- Drives a shaft into the food bay of a rice machine from a dry, greased gear space. One copy turns a roller, another a stirrer.
- Datum: outer face of the gear train, on the shaft's axis.
- Teeth: 20, module 1.5, 20° pressure angle. They mesh with a 44-tooth gear at 48 mm in one place and a 52-tooth gear at 54 mm in the other. Both are 10 mm wide from the datum.
- Shaft: a hexagon 7.96 mm across flats that ends 0.3 mm inside the datum. A 12 mm washer and an end screw clamp from outside.
- Behind it, 11 mm from the datum, is a ball bearing whose inner ring is 13.8 mm across. Only that ring may be touched.
- Torque: 6.2 N m at peak, up to 60 rpm, for years of daily use.
- 2,000 a year.

Peak tooth force is 6.2 N m / 15 mm = 413 N. Across a 10 mm face that bends the tooth at 413 / (10 × 1.5 × 0.32) = 86 MPa, which is modest. Wear over years matters more, so the gear is C45, turned and hobbed, with induction-hardened teeth, then blackened.

- **Face:** 10 mm, the full width of its partners.
- **Bore:** an 8 mm hexagon, 0.04 mm over the shaft. It takes 6.2 N m at roughly 55 MPa on the flats and needs neither key nor set screw.
- **Hub:** 13 mm across and 1 mm high on the bearing side. It brings the gear to the inner ring and stays inside that ring's 13.8 mm, clear of seal and outer ring.
- **Clamping:** the shaft ends 0.3 mm short, so the washer presses on the gear and holds gear and inner ring together.

Tooth tips and bore edges are chamfered.

The part in CadQuery (millimetres):

```python
"""Stub gear 20."""

import math
import cadquery as cq

MODULE, BACKLASH = 1.5, 0.15
Z_LOWER = 20
GEAR_W = 10
STEEL_HEX = 8
HUB_D, HUB_TOP = 13, GEAR_W + 1


def gear_outline(teeth, module):
    """Involute teeth, 20 degrees, with a tooth on +x."""
    pitch = module * teeth / 2
    base, tip, root = pitch * math.cos(math.radians(20)), pitch + module, pitch - 1.25 * module

    def involute(r):
        return math.tan(math.acos(base / r)) - math.acos(base / r)

    def half(r):
        return math.degrees((math.pi * module / 2 - BACKLASH) / (2 * pitch) + involute(pitch) - involute(max(r, base)))

    def spot(r, angle):
        return r * math.cos(math.radians(angle)), r * math.sin(math.radians(angle))

    low = max(base, root)
    middle = (low + tip) / 2
    wire = cq.Workplane("XY").moveTo(*spot(root, -half(root)))
    for k in range(teeth):
        a = 360 * k / teeth
        if root < low:
            wire = wire.lineTo(*spot(low, a - half(low)))
        wire = (
            wire.threePointArc(spot(middle, a - half(middle)), spot(tip, a - half(tip)))
            .threePointArc(spot(tip, a), spot(tip, a + half(tip)))
            .threePointArc(spot(middle, a + half(middle)), spot(low, a + half(low)))
        )
        if root < low:
            wire = wire.lineTo(*spot(root, a + half(root)))
        wire = wire.threePointArc(spot(root, a + 180 / teeth), spot(root, a + 360 / teeth - half(root)))
    return wire.close()


def turned(profile):
    """A turned profile (radius, z)."""
    return cq.Workplane("XZ").polyline(profile).close().revolve(360, (0, 0, 0), (0, 1, 0))


tip = MODULE * (Z_LOWER + 2) / 2
hole = STEEL_HEX / 2 - 0.1

# The 45 degree cones break the tooth tips by 0.4
rim = tip - 0.4
tip_cones = turned([(0, 0), (rim, 0), (rim + GEAR_W / 2, GEAR_W / 2), (rim, GEAR_W), (0, GEAR_W)])
teeth = gear_outline(Z_LOWER, MODULE).extrude(GEAR_W).intersect(tip_cones)

hub = (
    cq.Workplane("XY", origin=(0, 0, GEAR_W))
    .circle(HUB_D / 2)
    .extrude(HUB_TOP - GEAR_W)
    .faces(">Z")
    .edges()
    .chamfer(0.3)
)

bore = turned([
    (0, 0), (hole + 0.3, 0), (hole, 0.3),
    (hole, HUB_TOP - 0.3), (hole + 0.3, HUB_TOP), (0, HUB_TOP),
])
hexagon = (
    cq.Workplane("XY", origin=(0, 0, -1))
    .polygon(6, STEEL_HEX / math.cos(math.radians(30)))
    .extrude(HUB_TOP + 2)
)

result = teeth.union(hub).cut(bore).cut(hexagon)
```
